Needed: a propeller for a toy quadcopter, turning clockwise seen from above and blowing downward. Two per craft, 400,000 a year.

- Lift 7.8 g at 33,500 rpm for most of the flight, and 12 g at 42,000 rpm with no more than 0.42 mN m.
- Heights are from the motor's front face. The shaft is 0.8 mm across and ends at 5.0 mm. A fixed collar, 1.8 mm across, stands 0.8 mm high around it.
- A guard ring surrounds the rotor. Its inner radius is 16.9 mm at height 2.0 and widens to 18.1 mm at 5.2. No spoke rises above height 0.
- The blades will strike furniture and now and then the ring, and should not shatter.
- Owners replace it by hand, without tools or glue.

Thin blades that hit things call for a tough plastic that still fills a narrow gap, so I mould the propeller in nylon, PA6. The diameter is 33 mm, which keeps the tips inside the ring where it has begun to widen.

Blade angle falls from 27 degrees near the hub to about 9 at the tip, because the tip moves faster. Seen from above, the blade widens from 4.3 to about 6.2 mm. Outer blades are 0.7 mm thick with 5% camber, a round leading edge and a 0.25 mm trailing edge. At 42,000 rpm a blade of about 0.05 g pulls with roughly 10 N on 2.6 mm² of root, some 4 MPa, which is low for nylon. Lift is to be tested.

The bore is 0.85 mm with three flats on a 0.72 mm circle. The shaft crushes them by 0.04 mm each and is gripped. The bore is 3.9 mm deep and stops on the shaft's end, which leaves 0.3 mm above the collar. A 0.4 mm vent lets the air out.

The craft's other two propellers turn counter-clockwise. They are this one's mirror image but for a letter, equally black, and fit the same shaft. Without the letter an owner could mix them up, and a swapped one blows upward. So both blades bear a raised A on top near the hub, 2 mm tall and 0.1 mm proud. Two alike keep the balance, and one can still be read if the other blade breaks off. Diagonally opposite rotors turn the same way, so the letter on the one across shows which to fit. I ask the counter-clockwise propeller's designer for a B of the same size in the same place. Mirroring this model isn't enough for that, as a mirrored A is still an A.

The model, in CadQuery:

```python
"""Propeller CW. z = 0 is the hub's underside, 1.1 mm above the motor's front face.

TUBE_TOP and HUB_Z are the heights of that face and of the underside in the whole craft.
"""

import math
import cadquery as cq

TUBE_TOP = 16.7
SHAFT_OUT = 5
HUB_Z, HUB_H, HUB_D, HUB_FOOT_D, HUB_FOOT_H, HUB_ROUND, VENT_D = 17.8, 5.9, 3.75, 3.3, 1.4, 1.3, 0.4
HUB_BORE, HUB_GRIP_D, HUB_LEAD_IN = 0.85, 0.72, 0.2  # three flats in the bore are crushed by the 0.8 mm shaft
HUB_BORE_DEPTH = TUBE_TOP + SHAFT_OUT - HUB_Z  # the hub stops on the shaft's end
BLADE_Z, BLADE_R, BLADE_CORNER = 3.0, 16.5, 2.1
BLADE_CAMBER, BLADE_NOSE, BLADE_TAIL = 0.05, 0.5, 0.25  # share of the chord; thickness of the leading and the trailing edge
BLADE = [(0.3, 1.55, 38, 1.0), (3.7, 2.15, 27, 0.85), (7.1, 2.65, 18.5, 0.75), (10.5, 2.95, 13.5, 0.7), (13.9, 3.1, 10.5, 0.7), (17.3, 3.15, 9, 0.7)]
LETTER_X, LETTER_L, LETTER_H = 4.0, 2.0, 0.1  # the raised A on each blade: radius at its foot, how tall and how proud it is


def blade_section(radius, half, angle, thickness):
    """A cambered aerofoil with a round leading edge, which lies at -y and is the higher, and a fine trailing edge."""
    slope, camber = math.tan(math.radians(angle)), BLADE_CAMBER * 2 * half

    def at(y, lift):
        return y, BLADE_Z - y * slope + lift

    def face_points(face):
        belly = (4 * camber + face * (2 * thickness - (BLADE_NOSE + BLADE_TAIL) / 4)) / 3
        return [at(nose, face * BLADE_NOSE / 2), at(-half / 2, belly), at(half / 2, belly), at(half, face * BLADE_TAIL / 2)]

    nose = BLADE_NOSE / 2 - half
    return (
        cq.Workplane("YZ", origin=(radius, 0, 0))
        .bezier(face_points(1))
        .lineTo(*at(half, -BLADE_TAIL / 2))
        .bezier(face_points(-1)[::-1])
        .threePointArc(at(0.02 - half, 0), at(nose, BLADE_NOSE / 2))
        .close()
        .val()
    )


plan_y = BLADE[-1][1] + 0.15
plan_x = math.sqrt(BLADE_R**2 - plan_y**2)
plan = (
    cq.Workplane()
    .moveTo(0, -plan_y)
    .lineTo(plan_x, -plan_y)
    .threePointArc((BLADE_R, 0), (plan_x, plan_y))
    .lineTo(0, plan_y)
    .close()
    .extrude(HUB_H)
    .edges("|Z")
    .edges(">X")
    .fillet(BLADE_CORNER)
)
blade = cq.Workplane(obj=cq.Solid.makeLoft([blade_section(*row) for row in BLADE])).intersect(plan)

# the letter is cut from a copy of the blade that lies higher, so its face follows the blade's
letter_plane = cq.Workplane(origin=(LETTER_X, 0, 0))
letter = (
    letter_plane.polyline([(0, -0.9), (LETTER_L, -0.2), (LETTER_L, 0.2), (0, 0.9)])
    .close()
    .extrude(HUB_H)
    .cut(cq.Workplane(origin=(LETTER_X, 0, 0)).polyline([(0, -0.58), (LETTER_L - 0.35, 0), (0, 0.58)]).close().extrude(HUB_H))
    .union(cq.Workplane(origin=(LETTER_X + 0.65, 0, 0)).rect(0.3, 1).extrude(HUB_H))
    .intersect(blade.translate((0, 0, LETTER_H)))
)

propeller = (
    cq.Workplane("YZ")
    .moveTo(0, 0)
    .lineTo(HUB_FOOT_D / 2, 0)
    .lineTo(HUB_D / 2, HUB_FOOT_H)
    .lineTo(HUB_D / 2, HUB_H - HUB_ROUND)
    .tangentArcPoint((-HUB_ROUND, HUB_ROUND))
    .lineTo(0, HUB_H)
    .close()
    .revolve(360, (0, 0, 0), (0, 1, 0))
)
for part in (blade, letter):
    propeller = propeller.union(part).union(part.rotate((0, 0, 0), (0, 0, 1), 180))

bore = (
    cq.Workplane()
    .circle(HUB_BORE / 2)
    .extrude(HUB_BORE_DEPTH)
    .intersect(cq.Workplane().polygon(3, 2 * HUB_GRIP_D).extrude(HUB_BORE_DEPTH))
)
lead_in = cq.Solid.makeCone(HUB_GRIP_D / 2 + HUB_LEAD_IN, HUB_GRIP_D / 2 - HUB_LEAD_IN / 4, 1.25 * HUB_LEAD_IN)
vent = cq.Workplane().circle(VENT_D / 2).extrude(HUB_H)

result = propeller.cut(bore).cut(cq.Workplane(obj=lead_in)).cut(vent)
```
